- Keeps falling flakes of carbon and metal off a vacuum valve in the floor of a coating chamber, while gas flows round it to the pump.
- Datum: the chamber floor, and the valve's axis.
- The valve's disc is 176 mm across and rises to 40 mm above the floor.
- Three holders stand 120° apart. Each has a level slit open toward the axis, from 53.0 to 54.3 mm high, between radius 80 and 91.2 mm. A set screw holds each on an upright post, and it comes off over the post's top.
- A tungsten basket at 1,500 °C hangs over the middle; its lowest point is at about 57.5 mm.
- It carries only its own weight.
- It is taken out and scrubbed often.
- Vacuum of 2e-7 mbar: nothing may give off gas.
- One per machine, 100 a year.

The holders touch it at three places only, so a triangle would fit them. But it would leave parts of the 176 mm valve disc in the open. A full disc of 182 mm covers the valve with 3 mm to spare all round, and enters each slit by 11 mm.

I take 304 stainless sheet of 1.21 mm, which slides into the 1.3 mm slits while the holders are off their posts. On the posts they lock it in from three sides. So disc and holders go on and come off together, with the three set screws loose and the basket and all else above them taken away first. It stands hot vapour and scrubbing without a coating, and weighs 0.25 kg. There are no holes, which would let flakes through, and no folds, which would hold dirt. Being round, it goes in at any angle.

The basket hangs about 3 mm above it, so the middle will run hot and may warp. That is to be tested. The blank is laser-cut and needs no other forming.

The part in FreeCAD (millimetres):

```python
"""Baffle. z = 0 is its underside, which lies 53 mm above the chamber floor."""

import FreeCAD as App
import Part
from FreeCAD import Vector

THIN_SHEET = 1.21
BAFFLE_D = 182


d = BAFFLE_D
length = THIN_SHEET

result = Part.makeCylinder(d / 2, length)
Part.show(result)
```
